- Moves with a slide's table and interrupts the light beams of fixed slot sensors.
- Datum: midpoint of its two M3 threads, 11 apart, on the table's side. The seat there is a shallow recess, 24 mm level length.
- Sensor slots: 5 wide, centred 16 out from the seat, open at the top from 20.5 to 30.5 below the datum.
- The table's underside is 9 below the datum.
- Travel, from the middle: working stroke ends at 200, buffers touch at 207, end beams stand at 208. Each end sensor must trip between stroke end and buffer.
- Up to 2 m/s; no load but its own weight.
- 500 a year.

Width decides when the sensors trip. With beams at 208 mm, a 14 mm blade cuts them at 208 - 7 = 201 mm: 1 mm after the stroke ends and 6 mm before the buffers.

The blade must stand 16 mm out and hang down into the slots, so a flat strip with two opposite bends does the job. It is laser-cut from 1.5 mm S355, bent on the brake and zinc plated. In a 5 mm slot that thickness leaves 1.75 mm on each side.

The tip ends 26.5 mm below the datum: 6 mm into the slot and 4 mm above its floor. The step outward lies just above the table's underside, well over the sensors. The head widens to 22 x 10 mm, lies within the recess and has two 3.4 mm holes, whose screws keep the blade upright.

The model, in CadQuery:

```python
"""Flag. Its origin lies in the carriage plate's recess, between the screws."""

import cadquery as cq

CLEAR = {3: 3.4, 4: 4.5, 5: 5.5}
PLATE = (180, 72, 17)
SHEET_R = 1  # corners of laser-cut pieces
BEAM_Y = 50.5
FLAG_T = 1.5
FLAG_HEAD = (22, 10)
FLAG_Z = 87
FLAG_RECESS = (24, 1.5, 6.5)  # in the side of the carriage plate: level length, depth, radius of its ends
FLAG_Y = PLATE[1] / 2 - FLAG_RECESS[1]
FLAG_SCREW_X = 5.5
FLAG_W = 14
FLAG_STEP_Z = 78.5
FLAG_TIP_Z = 60.5


def bent(points, inner, outer, t, width):
    """A bent sheet from its edge as (y, z); inner and outer list the corners that bends round."""
    sheet = cq.Workplane("YZ").polyline(points).close().extrude(width / 2, both=True)
    for corners, radius in ((inner, t), (outer, 2 * t)):
        first, second = [cq.selectors.NearestToPointSelector((0, *points[k])) for k in corners]
        sheet = sheet.edges(first + second).fillet(radius)
    return sheet


t, out = FLAG_T, FLAG_Y - BEAM_Y
step, tip = FLAG_STEP_Z - FLAG_Z, FLAG_TIP_Z - FLAG_Z
strip = bent(
    [(0, 0), (0, step), (out + t / 2, step), (out + t / 2, tip), (out - t / 2, tip), (out - t / 2, step + t), (-t, step + t), (-t, 0)],
    (2, 6),
    (1, 5),
    t,
    FLAG_W,
)
head = cq.Workplane("XZ").rect(*FLAG_HEAD).extrude(t).edges("|Y").fillet(SHEET_R)
screws = (
    cq.Workplane("XZ")
    .pushPoints([(side * FLAG_SCREW_X, 0) for side in (-1, 1)])
    .circle(CLEAR[3] / 2)
    .extrude(t)
)

result = strip.union(head).cut(screws)
```
